Design the yellow breastplate of a toy robot: 50,000 a year, one per robot. The datum is the centre of the torso's flat steel front, 60 mm wide; y runs across, z up.

Seven M4 screws hold the breastplate, at (±20, 0), (±10, 0), (±10, −20) and (0, 20). On each, a spacer 4 mm high and under 10 mm across keeps it off the steel, because two other screw heads, 2 mm high, sit behind it at (±10, 20). The screws are 12 mm long, and each must also pass its spacer, up to 1.4 mm of steel and a 2 mm nut.

The waist's top edge is at z = −25.2, and its front is level with the back of your piece. The deck overhangs at z = 27. The arms swing inward at both sides until they meet the breastplate, so stay inside the torso's width. Each screw can clamp with 250 N through a head with a 5.4 mm flat. It is the part that people see first.

Yellow, visible and lightly loaded suits injection-moulded ABS, coloured throughout.

The plate is 49 × 48 mm. That leaves 1.2 mm above the waist's edge, 3 mm under the deck, and 5.5 mm inside the torso's edge on each side for the arms. Corners have a 4 mm radius.

Thickness is 3 mm at the screws, as their length allows. The back is flat, to sit on the spacers. The front has pockets 0.8 mm deep, which leave a 2.2 mm floor, a 1.6 mm rim and a 6.8 mm boss round every screw. The boss is wider than the 6 mm head, so the head never hangs over a pocket. Pressure under it is 250 N / 9 mm² ≈ 28 N/mm², acceptable for ABS. Ribs 1.4 mm wide link the bosses and give the front its pattern.

Holes are 4.2 mm at the front and open slightly toward the back, so the pins that form them draw out.

The part in FreeCAD (millimetres):

```python
"""Chest plate. The origin is the centre of its back, 4 mm in front of the brief's datum; x runs across (the brief's y), y up (the brief's z) and z forward."""

import math
import FreeCAD as App
import Part
from FreeCAD import Vector

PITCH = 10
HOLE = 4.2
DRAFT = 1
ROOT_R, POCKET_R, EDGE_R = 0.3, 0.4, 0.4  # inside corners and rims of mouldings
LINK_T = 3
LINK_RIB = 1.4
LINK_POCKET = 0.8
BOSS_D = 6.8
CHEST_W, CHEST_H, CHEST_R, CHEST_RIM = 49, 48, 4, 1.6
CHEST_SCREWS = [*[(k * PITCH, 0) for k in (-2, -1, 1, 2)], (-PITCH, -2 * PITCH), (PITCH, -2 * PITCH), (0, 2 * PITCH)]


def taper(height, degrees=DRAFT):
    return height * math.tan(math.radians(degrees))


def rounded_rectangle(inset, z):
    """The plate's outline at the height z, moved inward by inset."""
    r = CHEST_R - inset
    x, y = CHEST_W / 2 - CHEST_R, CHEST_H / 2 - CHEST_R
    arcs = [Part.ArcOfCircle(Part.Circle(Vector(cx, cy, z), Vector(0, 0, 1), r), k * math.pi / 2, (k + 1) * math.pi / 2)
            for k, (cx, cy) in enumerate([(x, y), (-x, y), (-x, -y), (x, -y)])]
    edges = []
    for arc, following in zip(arcs, arcs[1:] + arcs[:1]):
        edges += [arc.toShape(), Part.LineSegment(arc.EndPoint, following.StartPoint).toShape()]
    return Part.Wire(edges)


def pocket_cutter(pocket, floor):
    """A pocket from the height floor upward, with rounded corners and a radius at its root."""
    # the upright edges, without the tangent ones at the plate's own corners
    corners = [e for e in pocket.Edges
               if abs(e.CenterOfMass.z - floor - LINK_T / 2) < 0.01
               and abs(e.CenterOfMass.x) + abs(e.CenterOfMass.y) < 40]
    pocket = pocket.makeFillet(POCKET_R, corners)
    return pocket.makeFillet(ROOT_R, [e for e in pocket.Edges if e.CenterOfMass.z < floor + 0.01])


def ribbed(holes, ribs, rim):
    """A flat-backed moulding: a rim, a boss at each hole and ribs stand round shallow pockets."""
    floor = LINK_T - LINK_POCKET
    standing = []
    for x, y in holes:
        boss = Part.makeCylinder(BOSS_D / 2, 2 * LINK_T, Vector(x, y, 0))
        # keep the seam out of the pocket walls
        boss.rotate(Vector(x, y, 0), Vector(0, 0, 1), 90 if y else 0)
        standing.append(boss)
    for start, stop in ribs:
        start, stop = Vector(*start, 0), Vector(*stop, 0)
        rib = Part.makeBox((stop - start).Length, LINK_RIB, 2 * LINK_T, Vector(0, -LINK_RIB / 2, 0))
        rib.Placement = App.Placement(start, App.Rotation(Vector(1, 0, 0), stop - start)) * rib.Placement
        standing.append(rib)
    pockets = Part.Face(rounded_rectangle(rim, floor)).extrude(Vector(0, 0, LINK_T)).cut(standing)
    cutters = [pocket_cutter(pocket, floor) for pocket in pockets.Solids]

    part = Part.makeLoft([rounded_rectangle(0, 0), rounded_rectangle(taper(LINK_T), LINK_T)], True, True)
    part = part.makeFillet(EDGE_R, [e for e in part.Edges if e.CenterOfMass.z > LINK_T - 0.01])
    part = part.cut(cutters)
    return part.cut([Part.makeCone(HOLE / 2 + taper(LINK_T), HOLE / 2, LINK_T, Vector(x, y, 0)) for x, y in holes])


ribs = [((-CHEST_W / 2 + CHEST_RIM, 0), (CHEST_W / 2 - CHEST_RIM, 0)), ((0, 0), CHEST_SCREWS[-1]),
        *[((x, 0), (x, y)) for x, y in CHEST_SCREWS if y < 0]]

result = ribbed(CHEST_SCREWS, ribs, CHEST_RIM)
Part.show(result)
```
